We need the piece that carries a thruster's three motor leads into the buoy's hull and serves as its front mount. Heights count from the centre line of the aluminium tube that it stands on, 72 mm outside.

The hull's sealing face lies at 40.5 mm, with an O-ring 24 x 2. Above it a nut, M18 x 1.5, needs thread from 46.5 to 52.5 mm and is tightened to 15 N m. Inside sits a rubber bush: 12.5 mm as moulded, from 38 to 48 mm, with a bead 13.3 mm across and 1.8 mm high at its lower end, and a 10.4 mm skirt below. The leads, with plugs up to 5.2 mm thick, are hooked up one by one from inside the tube through a 14 mm hole. Above the bush they start to bend forward.

Sea water outside, dry hull above. 300 a year.

The nut decides the neck. At 15 N m it pulls about 15 / (0.2 × 0.018) = 4.2 kN. The thread relief is 16 mm over a 12 mm bore, 88 mm², so it sees 47 MPa. That suits 6061-T6 even after welding has softened it, and 6061 welds to the tube without a galvanic pair.

It is turned and threaded from bar, and the saddle is milled to the tube's 36 mm radius. The flange is 32 mm across, enough for an O-ring groove from 24 to 29 mm; at 1.5 mm deep it squeezes the ring by a quarter.

Inside, the 12 mm bore compresses the bush, and a groove 13.4 mm across and 2 mm high catches its bead. Below the seat a 10.5 mm hole opens downward at 45 degrees, so that a plug coming up from the tube finds its way. The mouth widens to 13.5 mm to give the leads room for their bend.

The model, in CadQuery:

```python
"""Boss. Upright, with its origin on the tube's centre line."""

import math
import cadquery as cq

EDGE = 0.3  # broken edges
TUBE_D = 72
FLANGE_D, FLANGE_TOP = 32, 40.5
GROOVE_IN_D, GROOVE_OUT_D, GROOVE_DEEP = 24, 29, 1.5  # for the host's O-ring 24 x 2
STEM_D, STEM_PITCH, STEM_TOP = 18, 1.5, 52.5  # M18 x 1.5; the host's nut takes 15 N m
RELIEF_D, RELIEF_FROM, RELIEF_TO, RELIEF_BEVEL = 16, 44, 46.5, 1
THREAD_DEEP, THREAD_ROOT_W, THREAD_ANGLE = 0.9, 0.3, 60
STEM_CHAMFER = 1
STEM_MOUTH_D, STEM_MOUTH_TO = 13.5, 49.5
BUSH_BORE, BUSH_BORE_TOP, BUSH_SEAT = 12, 48, 38
BEAD_GROOVE_D, BEAD_GROOVE_W = 13.4, 2  # keeps the lead bush on its seat
LEAD_HOLE_D, FUNNEL_TOP = 10.5, 37.2  # passes the plugs one by one, and opens downward at 45 degrees
BOSS_BOTTOM = 32  # of the blank, under the saddle


def boss_section():
    floor = FLANGE_TOP - GROOVE_DEEP
    return cq.Workplane("XZ").polyline([
        (LEAD_HOLE_D / 2 + FUNNEL_TOP - BOSS_BOTTOM, BOSS_BOTTOM), (FLANGE_D / 2, BOSS_BOTTOM),
        (FLANGE_D / 2, FLANGE_TOP - EDGE), (FLANGE_D / 2 - EDGE, FLANGE_TOP),
        (GROOVE_OUT_D / 2, FLANGE_TOP), (GROOVE_OUT_D / 2, floor), (GROOVE_IN_D / 2, floor), (GROOVE_IN_D / 2, FLANGE_TOP),
        (STEM_D / 2, FLANGE_TOP), (STEM_D / 2, RELIEF_FROM - RELIEF_BEVEL), (RELIEF_D / 2, RELIEF_FROM), (RELIEF_D / 2, RELIEF_TO), (STEM_D / 2, RELIEF_TO),
        (STEM_D / 2, STEM_TOP - STEM_CHAMFER), (STEM_D / 2 - STEM_CHAMFER, STEM_TOP),
        (STEM_MOUTH_D / 2 + EDGE, STEM_TOP), (STEM_MOUTH_D / 2, STEM_TOP - EDGE), (STEM_MOUTH_D / 2, STEM_MOUTH_TO),
        (BUSH_BORE / 2, BUSH_BORE_TOP), (BUSH_BORE / 2, BUSH_SEAT), (LEAD_HOLE_D / 2, BUSH_SEAT), (LEAD_HOLE_D / 2, FUNNEL_TOP),
    ]).close()


root, crest = STEM_D / 2 - THREAD_DEEP, STEM_D / 2 + 0.05
mouth = THREAD_ROOT_W + 2 * (crest - root) * math.tan(math.radians(THREAD_ANGLE / 2))
turn = cq.Wire.makeHelix(STEM_PITCH, STEM_PITCH, root)
groove = (
    cq.Workplane("XZ")
    .polyline([(root, -THREAD_ROOT_W / 2), (crest, -mouth / 2), (crest, mouth / 2), (root, THREAD_ROOT_W / 2)])
    .close()
    .sweep(turn, isFrenet=True)
)

boss = boss_section().revolve(360, (0, 0, 0), (0, 1, 0))
boss = boss.cut(cq.Workplane("XY", origin=(0, 0, BUSH_SEAT)).circle(BEAD_GROOVE_D / 2).extrude(BEAD_GROOVE_W))
for k in range(round((STEM_TOP - RELIEF_TO) / STEM_PITCH) + 2):
    boss = boss.cut(groove.translate((0, 0, STEM_TOP - k * STEM_PITCH)))  # one turn of the thread
boss = boss.cut(cq.Workplane("YZ").circle(TUBE_D / 2).extrude(FLANGE_D, both=True))  # saddle

result = boss
```
